Rubber pads lie on the steel shoes of a crawler track. Design the catch that stays on a pad's inner end and holds it to the shoe. Heights are from the shoe's inner face toward the ground, distances from the pad's end face.

- Pad: a steel core with two M8 threads in its end, 30 mm apart, at height 24. The pad's tread is at height 45 and rests on paving, which the catch must not touch.
- Shoe: a forging. Its inner face is flat for at least 40 mm to each side of the pad's centre line, but on one side the next shoe's lip lies just inside that face, from 33.6 mm off the centre line. Its end lies 2.8 mm inside the pad's end at height 0.
- Fitting: the pad slides sideways by up to 24 mm to engage.
- Load: 3 kN when the machine skids round; mud and stones.
- Quantity: 13,200 a year.

Sliding the pad on suggests a hook: one strip screwed to the core's end that bends round the shoe's end and grips its inner face. It bears on the shoe 21 mm in and ends 23.5 mm in, within the 24 mm of slide. The hook leans by 25°, so that its tip is what bears on the shoe and its bend lies clear of the shoe's end.

At this number it is stamped from 6 mm C45, 58 mm wide, then hardened and zinc plated. I estimate about 340 MPa under the 3 kN, to be tested.

The inner bend radius is 9 mm. That is tight for this steel, but a forged end can easily stand out by 1 mm, and its corner would then foul even a 10 mm bend. If the hook leaned by only 12°, the 9 mm bend would clear the corner by less than 0.1 mm at best. At 25° the bend lies deeper and clears it by 1.4 mm, or by 0.6 mm where the end stands out by 1 mm. The first lot should be checked for cracks.

The top edge ends at height 36, which is 9 mm off the paving, and its corners are rounded to 10 mm. Both screw holes are countersunk 4.5 mm deep, so the heads lie flush.

The model, in build123d:

```python
"""Fixed clip. The inner clip, which stays on its pad; its screws lie flush.

x runs outward from the pad's end face, z toward the ground. The shoe's inner face, the brief's height 0, is at z = 27.
"""

import math
from build123d import *

LINK_BASE = 27
CORE_Z = 51
CLIP_W, CLIP_T, CLIP_R, CLIP_TOP, CLIP_HOOK, CLIP_RAKE, CLIP_HOLES = 58, 6, 9, CORE_Z + 12, 21, 25, (-15, 15)  # the rake sets the bend clear of the shoe's corner
CLEAR = {3: 3.2, 5: 5.5, 6: 6.6, 8: 9, 10: 11, 12: 13.5, 14: 15.5, 24: 25}
SUNK_HEAD = {8: (17.92, 5), 12: (26.88, 8)}  # ISO 10642: head, key
X = Vector(1, 0, 0)
Z = Vector(0, 0, 1)
CUT = Mode.SUBTRACT


def outline(points):
    """A face through (x, y) or (x, y, radius of that corner)."""
    corners = []
    for before, p, after in zip(points[-1:] + points[:-1], points, points[1:] + points[:1]):
        at = Vector(*p[:2])
        if len(p) < 3:
            corners.append([at])
            continue
        a, b = (Vector(*before[:2]) - at).normalized(), (Vector(*after[:2]) - at).normalized()
        half = math.acos(a.dot(b)) / 2
        corners.append([at + a * (p[2] / math.tan(half)), at + (a + b).normalized() * (p[2] / math.sin(half) - p[2]), at + b * (p[2] / math.tan(half))])
    edges = [Edge.make_three_point_arc(*c) for c in corners if len(c) == 3]
    edges += [Edge.make_line(c[-1], d[0]) for c, d in zip(corners, corners[1:] + corners[:1]) if (c[-1] - d[0]).length > 1e-6]
    face = Face(Wire(edges))
    return face if face.normal_at().Z > 0 else -face


def folded(points, t, r):
    """The section of a sheet t thick, bent with inner radius r. points follow its right-hand face."""
    path = [Vector(*p) for p in points]
    ways = [(b - a).normalized() for a, b in zip(path, path[1:])]
    right, left = [points[0]], [tuple(path[0] + Z.cross(ways[0]) * t)[:2]]
    for p, a, b in zip(path[1:], ways, ways[1:]):
        q, turns_left = p + Z.cross(a + b) * (t / (1 + a.dot(b))), a.cross(b).Z > 0
        right.append((p.X, p.Y, r + t * turns_left))
        left.append((q.X, q.Y, r + t * (not turns_left)))
    return outline([*right, points[-1], tuple(path[-1] + Z.cross(ways[-1]) * t)[:2], *left[::-1]])


def polar(r, angle):
    return r * math.cos(math.radians(angle)), r * math.sin(math.radians(angle))


def slope(angle):
    return math.tan(math.radians(angle))


def turn(profile, plane=Plane.XY, mode=Mode.ADD):
    """Revolves (radius, height) points about the plane's normal."""
    revolve(plane * (Plane.XZ * outline(profile)), Axis(plane.origin, plane.z_dir), mode=mode)


def prism(face, plane, start, end, mode=Mode.ADD):
    """Extrudes a face that lies on plane from start to end along its normal."""
    extrude(plane.offset(start) * face, end - start, dir=plane.z_dir, mode=mode)


def rods(d, spots, way, length, mode=Mode.ADD):
    add([Solid.make_cylinder(d / 2, length, Plane(origin=spot, z_dir=way)) for spot in spots], mode=mode)


def holes(d, spots, way, depth):
    rods(d, spots, way, depth, CUT)


def countersunk(m, spots, way, depth):
    head, r = SUNK_HEAD[m][0] / 2, CLEAR[m] / 2
    for spot in spots:
        turn([(0, 0), (head, 0), (r, head - r), (r, depth), (0, depth)], Plane(origin=spot, z_dir=way), CUT)


def across(size):
    return -size / 2, size / 2


END_VIEW = Plane.XZ


def make_clip():
    """Hardened; hooks under the shoe's end and is screwed to the core of the cured pad. A skid turn's 3 kN bend it with 340 MPa."""
    back, down = polar(CLIP_T, 90 - CLIP_RAKE)
    tip = (-CLIP_HOOK - back, LINK_BASE - down)
    with BuildPart() as clip:
        prism(folded([tip, (CLIP_T, tip[1] - (CLIP_T - tip[0]) * slope(CLIP_RAKE)), (CLIP_T, CLIP_TOP)], CLIP_T, CLIP_R), END_VIEW, *across(CLIP_W))
        fillet(clip.edges().filter_by(Axis.X).group_by(Axis.Z)[-1], 10)
        fillet(clip.edges().filter_by(Axis((0, 0, 0), (back, 0, down))), 5)
        holes(CLEAR[8], [(0, y, CORE_Z) for y in CLIP_HOLES], X, CLIP_T)
    return clip.part


with BuildPart() as clip:
    add(make_clip())
    countersunk(8, [(CLIP_T, y, CORE_Z) for y in CLIP_HOLES], -X, CLIP_T)

result = clip.part
```
